- A wafer flipper's head turns on a hollow spindle; this part holds the slip ring behind it, and its leads.
- Datum: spindle axis on the upright's rear face; x across, y up, z rearward, in millimetres.
- Four M4 pillars, 35 long, at (±46, -120) and (±50, -45).
- Spindle end with its rubber bush: reaches z = 34.5.
- Slip ring: 22 mm body, 22 g. Its flange, 44.5 across, has three 4.5 holes on a 35 circle, one of them at the top. The nose stands 3 ahead of the flange and starts at z = 35.
- A 5 mm harness runs down the rear to a clip on the pillar at (-46, -120), and on to its plug on the controller board.
- A belt runs between upright and guide; the fitter must be able to change it.
- Load: the ring's slight drag and a tug on the harness.
- Rear cover at z = 80. Yearly need: 60.

All the interfaces lie in one plane, so a flat plate does the work. It is laser-cut from 3 mm 6061. That thickness equals the ring's nose, which ends flush with the front face, 0.5 clear of the rubber bush.

The centre hole is 22.3 for the 22 mm body. With the flange's 4.5 holes on M4 screws, the ring can settle on the spindle's line before it is tightened. The three M4 threads have four turns each, enough for a ring of 22 g with little drag.

The plate is wide at the four pillars and narrows to a nose 25 above the axis, just past the flange. A window 72 by 62 saves 36 g and shows the belt. The solid strip below it, 15 wide, joins the two lower pillars, and the harness clip shares one pillar's screw. For a new belt, four screws free the plate, and the harness is unplugged from the controller; the belt then passes over plate, ring and harness.

The model, in build123d:

```python
"""Cable guide. Carries the slip ring on the roll axis, and leads its harness down behind the belt.
Origin on that axis in the plate's front face, 35 behind the upright's rear face; z points to the rear."""

import math
from build123d import *

PITCH = {2: 0.4, 2.5: 0.45, 3: 0.5, 4: 0.7, 5: 0.8, 6: 1}
CLEAR = {2: 2.4, 2.5: 2.9, 3: 3.4, 4: 4.5, 5: 5.5}
GUIDE_T = 3
GUIDE_RIM = 7
GUIDE_NOSE_R = 25
GUIDE_POSTS = [(-46, -120), (46, -120), (50, -45), (-50, -45)]
GUIDE_WINDOW = (-81, 72, 62)
RING_D = 22
RING_PCD = 35
HOLE_TABLE = []     # each hole that has been cut, for the drilling programs


def on(points, z=0):
    return [Pos(x, y, z) for x, y in points]


def ring_of(diameter, angles):
    return [(diameter / 2 * math.cos(math.radians(a)), diameter / 2 * math.sin(math.radians(a))) for a in angles]


def hole(places, outline, **row):
    """Cuts a turned outline (radius, depth) at each place, whose z points out of the metal."""
    corners = [(0, 0, 0), *((r, 0, -depth) for r, depth in outline)]
    with Locations(*places):
        add(Solid.revolve(Face(Wire.make_polygon(corners)), 360, Axis.Z), mode=Mode.SUBTRACT)
    HOLE_TABLE.extend(dict(row, place=place) for place in places)


def drill_end(d, depth, through):
    return [(d / 2, depth), (0, depth + (0 if through else 0.3 * d))]


def drilled(places, d, depth):
    hole(places, [(d / 2, 0), *drill_end(d, depth, True)], kind="drill", d=d, depth=depth, through=True)


def tapped(places, size, depth, through=False):
    core = size - PITCH[size]
    end = drill_end(size, depth, True) if through else [(size / 2, depth), (core / 2, depth), *drill_end(core, depth + 2 * PITCH[size], False)]
    hole(places, [(size / 2, 0), *end], kind="tap", d=size, depth=depth, through=through)


def near(vertices, points):
    return [v for v in vertices if any(math.dist((v.X, v.Y), p) < 0.01 for p in points)]


RING_SCREWS = ring_of(RING_PCD, (90, 210, 330))

height, width, high = GUIDE_WINDOW
with BuildPart() as guide:
    with BuildSketch() as outline:
        (foot_x, foot_y), (side_x, side_y) = GUIDE_POSTS[1:3]
        corners = [(s * (x + GUIDE_RIM), y) for x, y in ((foot_x, foot_y - GUIDE_RIM), (side_x, side_y)) for s in (-1, 1)]
        nose = [(s * GUIDE_NOSE_R * math.tan(math.radians(30)), GUIDE_NOSE_R) for s in (1, -1)]
        Polygon(*corners[:2], corners[3], *nose, corners[2], align=None)
        fillet(near(outline.vertices(), nose), GUIDE_NOSE_R - 5)
        fillet(near(outline.vertices(), corners), GUIDE_RIM)
        with Locations((0, height)):
            RectangleRounded(width, high, 10, mode=Mode.SUBTRACT)
    extrude(amount=GUIDE_T)
    drilled([Pos(0, 0, GUIDE_T)], RING_D + 0.3, GUIDE_T)
    drilled(on(GUIDE_POSTS, GUIDE_T), CLEAR[4], GUIDE_T)
    tapped(on(RING_SCREWS, GUIDE_T), 4, GUIDE_T, True)

result = guide.part
```
